Folding joints on a cargo drone are drawn shut by a hook lever that pulls on a roller. Lever and roller each turn on a pin of this design.

- The pin sits in a fork of aluminium 7075: two lugs with a 14 mm gap. Their outer faces slope, from 40 mm over all at the free edge to about 44 mm at the pin, where each lug is some 15 mm thick. Both bores are 8 H7 and go right through.
- The moving piece in the gap is 13.6 mm wide. The roller's bore is 8.07 mm, the lever's 8.1 mm.
- Load: 1 kN across the pin at the gap, each time the joint is shut.
- It must stay put without any head, clip or screw, also at 70 °C.
- Nothing may stand out beyond the lugs.
- Rain and grit; no regular greasing.
- Two per joint, 800 a year.

With nothing allowed outside the lugs, the pin must hold by its own press. It is 8.03 mm in diameter and 40 mm long, so each lug holds 13 mm of it, and its ends lie about 2 mm under the lugs' faces. In an 8 H7 bore that leaves 0.015 to 0.030 mm of interference. Heating by 50 °C opens the aluminium by about 8 × 50 × 13 × 10⁻⁶ = 0.005 mm more than the steel, so about 0.01 mm remains at worst.

One diameter runs the whole length, and the roller still has 0.04 mm of play on it. A slim taper over the first millimetre leads the pin into the bore; the other end has a 0.5 mm chamfer.

Strength is no concern: 1 kN in the middle of the 14 mm gap gives 1,000 × 14 / 4 = 3,500 N mm, or about 69 MPa in bending. Wear and rust are, so I choose stainless steel 420, turned, hardened and then ground to size.

The model, in CadQuery:

```python
"""Latch pin."""

import cadquery as cq

LEAD = 0.5  # lead-in chamfer
LUG_HALF = 20
LATCH_PIN_D = 8
LATCH_PRESS = 0.03

LATCH_PIN_R = (LATCH_PIN_D + LATCH_PRESS) / 2
LATCH_PIN_PROFILE = [(LATCH_PIN_R - LEAD, 0), (LATCH_PIN_R, 1), (LATCH_PIN_R, 2 * LUG_HALF - LEAD), (LATCH_PIN_R - LEAD, 2 * LUG_HALF)]


def make_latch_pin():
    return (
        cq.Workplane("XZ")
        .polyline([(0, 0), *LATCH_PIN_PROFILE, (0, 2 * LUG_HALF)])
        .close()
        .revolve(360, (0, 0), (0, 1))
    )


result = make_latch_pin()
```
